Two protected 18650 cells, 18.4 × 67.5 mm, need a home on top of a small robot's chassis. They sit side by side, in series. Origin: middle of the box's underside, z up, front toward -y.

The chassis takes M3 screws at y ±18 on the centreline. Pillars leave 51 mm of width, and a deck hangs 50 mm above the chassis; the cells must lift out under it, pulled by a 10 × 0.2 mm ribbon that runs beneath them. The contacts clip over 1.6 mm walls, 17 mm high, and need 74 mm between them.

A slide switch goes in the front wall: flange 19.5 × 5.8 mm, M2 holes 15 mm apart, 3 mm travel. Two 1.4 mm wires leave at the front.

The lid has two hooks, 7 mm wide, at x -14 at the rear and x 14 at the front. Their barbs reach y ±45.1, with the catching edge at z 8.4. Children will drop it. 3,000 a year.

Partitions, saddles and snap ledges in one hollow part call for moulding, and ABS stands knocks. The box is 94 × 43 × 20.5 mm with 1.6 mm walls and 1 degree of draft. The cells' tops end 0.3 mm below the rim, so the rim is as low as the lid allows and the cells need the least lift.

Two partitions, 17 mm high, carry the clip-on contacts. The cells lie on the ribbon, 0.2 mm above the floor, and low saddles keep them from rolling sideways. Inside corners at the floor are rounded.

The lid's hooks catch under ledges at y ±44.4, with 0.7 mm of overlap. The floor is open under each ledge, so the mould forms them without slides. Only the switch's openings in the front wall need one.

The two chassis screws are countersunk into the floor, under the cells. One notch in the front rim lets the wires out, and another in the rear rim takes a thumbnail.

CAD program (CadQuery, mm):

```python
"""Battery box."""

import math
import cadquery as cq

M3_CLEAR = 3.4
M3_CSK = 5.8
DRAFT, SHUT_DRAFT = 1, 3.5                    # degrees on moulded walls, and where a mould's halves shut on each other
BOX_L = 94
BOX_W = 43
BOX_H = 20.5
BOX_WALL = 1.6
BOX_R = 3.5
BOX_SCREW_Y = 18
CELL_D = 18.4
CELL_X = 9.5
RIBBON_T = 0.2
CELL_Z = BOX_WALL + RIBBON_T + CELL_D / 2
BAY_Y0, BAY_Y1, PARTITION_T, PARTITION_H = -34.5, 39.6, 1.6, 17
HOOK_X = -14
HOOK_W = 7
LEDGE_Y, LEDGE_Z, LEDGE_OUT = 44.4, 9.2, 0.8  # where a hook catches
THUMB_W, THUMB_DEPTH = 14, 2                  # notch under the lid's rear edge
SWITCH_Z, SWITCH_HOLES, SWITCH_TRAVEL, RECESS = 11.5, 15, 3, 0.6
LEAD_X, LEAD_W, LEAD_DEPTH = -15, 3.8, 4      # notch for the supply lead
LEAN, SHUT_LEAN = math.tan(math.radians(DRAFT)), math.tan(math.radians(SHUT_DRAFT))
SWITCH_FACE = cq.Plane((0, -BOX_L / 2 + (BOX_H - SWITCH_Z) * LEAN, SWITCH_Z), (1, 0, 0), (0, -1, -LEAN))  # the front wall's outside


def box_outline(inset):
    return cq.Sketch().rect(BOX_W - 2 * inset, BOX_L - 2 * inset).vertices().fillet(BOX_R - inset)


def drafted_block(inset, depth):
    """From the rim down, narrowing with the draft."""
    return (
        cq.Workplane("XY", origin=(0, 0, BOX_H - depth))
        .placeSketch(
            box_outline(inset + depth * LEAN),
            box_outline(inset).moved(cq.Location(cq.Vector(0, 0, depth))),
        )
        .loft(ruled=True)
    )


def box_room():
    """The hollow of the battery box, less all that stands in it."""
    room = drafted_block(BOX_WALL, BOX_H - BOX_WALL)
    foot, top = PARTITION_T / 2 + 0.16, PARTITION_T / 2 - 0.16 * (BOX_H / PARTITION_H - 1)
    for y in (BAY_Y0 - PARTITION_T / 2, BAY_Y1 + PARTITION_T / 2):  # partitions for the contacts
        room = room.cut(
            cq.Workplane("YZ", origin=(0, y, 0))
            .polyline([(-foot, 0), (foot, 0), (top, BOX_H), (-top, BOX_H)])
            .close()
            .extrude(BOX_W / 2, both=True)
        )
    room = (
        room.edges()
        .filter(lambda e: e.Center().z < BOX_WALL + 0.1 or (e.Center().z < BOX_H - 1 and BAY_Y0 - 3 < e.Center().y < BAY_Y1 + 3))
        .fillet(BOX_WALL / 2)
    )
    room = room.union(drafted_block(BOX_WALL, BOX_H - PARTITION_H))  # over the partitions
    lug_gap = (  # gap that lets the switch's lugs in
        cq.Workplane("XZ", origin=(0, 0, (BOX_H + BOX_WALL) / 2))
        .placeSketch(cq.Sketch().trapezoid(9, BOX_H - BOX_WALL, 90 - DRAFT, angle=180))
        .extrude(BOX_L / 2 - 4)
    )
    cells = (
        cq.Workplane("XZ")
        .pushPoints([(-CELL_X, CELL_Z), (CELL_X, CELL_Z)])
        .circle(CELL_D / 2 + 0.1)
        .extrude(BOX_L / 2, both=True)
    )
    saddles = (
        cq.Workplane("YZ", origin=(0, 0, 6.5 / 2))
        .placeSketch(cq.Sketch().rarray(BOX_SCREW_Y, 1, 2, 1).trapezoid(1.2, 6.5, 89))
        .extrude(BOX_W / 2, both=True)
        .cut(cells)
    )
    return room.union(lug_gap).cut(saddles)


def switch_openings():
    recess = (
        cq.Workplane(SWITCH_FACE)
        .workplane(offset=1)
        .placeSketch(cq.Sketch().rect(20.5, 6.5).vertices().fillet(1))
        .extrude(-1 - RECESS)
    )
    holes = (
        cq.Workplane(SWITCH_FACE)
        .rect(3.6 + SWITCH_TRAVEL, 3.6)
        .pushPoints([(-SWITCH_HOLES / 2, 0), (SWITCH_HOLES / 2, 0)])
        .circle(1.1)
        .extrude(-BOX_WALL)
    )
    return recess.union(holes)


def rim_notches():
    """For the lead in the front wall, and for a thumbnail in the rear wall."""
    notches = cq.Workplane("XY")
    for x, side, width, depth in ((LEAD_X, -1, LEAD_W, LEAD_DEPTH), (0, 1, THUMB_W, THUMB_DEPTH)):
        notches = notches.add(
            cq.Workplane("XZ", origin=(x, side * (BOX_L / 2 - BOX_WALL - 0.5), BOX_H - depth / 2))
            .placeSketch(cq.Sketch().trapezoid(width, depth, 87, angle=180))
            .extrude(-side * BOX_W)
        )
    return notches.combine()


def at_hooks(section, widths):
    """A (y, z) section carried across both of the lid's hooks; widths: at its lowest and its highest point."""
    low, high = min(z for _, z in section), max(z for _, z in section)
    across = (
        cq.Workplane("XZ", origin=(HOOK_X, 0, 0))
        .polyline([(-widths[0] / 2, low), (widths[0] / 2, low), (widths[1] / 2, high), (-widths[1] / 2, high)])
        .close()
        .extrude(BOX_L, both=True)
    )
    rear = (
        cq.Workplane("YZ", origin=(HOOK_X, 0, 0))
        .polyline(section)
        .close()
        .extrude(HOOK_W, both=True)
        .intersect(across)
    )
    return rear.union(rear.rotate((0, 0, 0), (0, 0, 1), 180))


def ledge_windows():
    """Under each ledge the floor is open, so that the mould needs no slide."""
    wall = LEDGE_Y + LEDGE_OUT
    return at_hooks([(LEDGE_Y - 1 - LEDGE_Z * SHUT_LEAN, 0), (wall + 0.1, 0), (wall, LEDGE_Z - LEDGE_OUT), (LEDGE_Y, LEDGE_Z), (LEDGE_Y - 1, LEDGE_Z)],
                    (HOOK_W + 0.2 + 2 * LEDGE_Z * SHUT_LEAN, HOOK_W + 0.2))


box = (
    drafted_block(0, BOX_H)
    .faces("<Z")
    .edges()
    .fillet(2)
    .cut(box_room())
    .cut(switch_openings())
    .union(at_hooks([(LEDGE_Y, LEDGE_Z), (LEDGE_Y + 1, LEDGE_Z - 1), (LEDGE_Y + 1, LEDGE_Z + 2.7), (LEDGE_Y + 0.05, LEDGE_Z + 1)], (HOOK_W, HOOK_W - 0.2)))  # ledges: 30 deg on, 45 deg off
    .cut(ledge_windows())
    .copyWorkplane(cq.Workplane("XY", origin=(0, 0, BOX_WALL)))
    .pushPoints([(0, -BOX_SCREW_Y), (0, BOX_SCREW_Y)])
    .cskHole(M3_CLEAR, M3_CSK, 90)
    .cut(rim_notches())
)

result = box
```
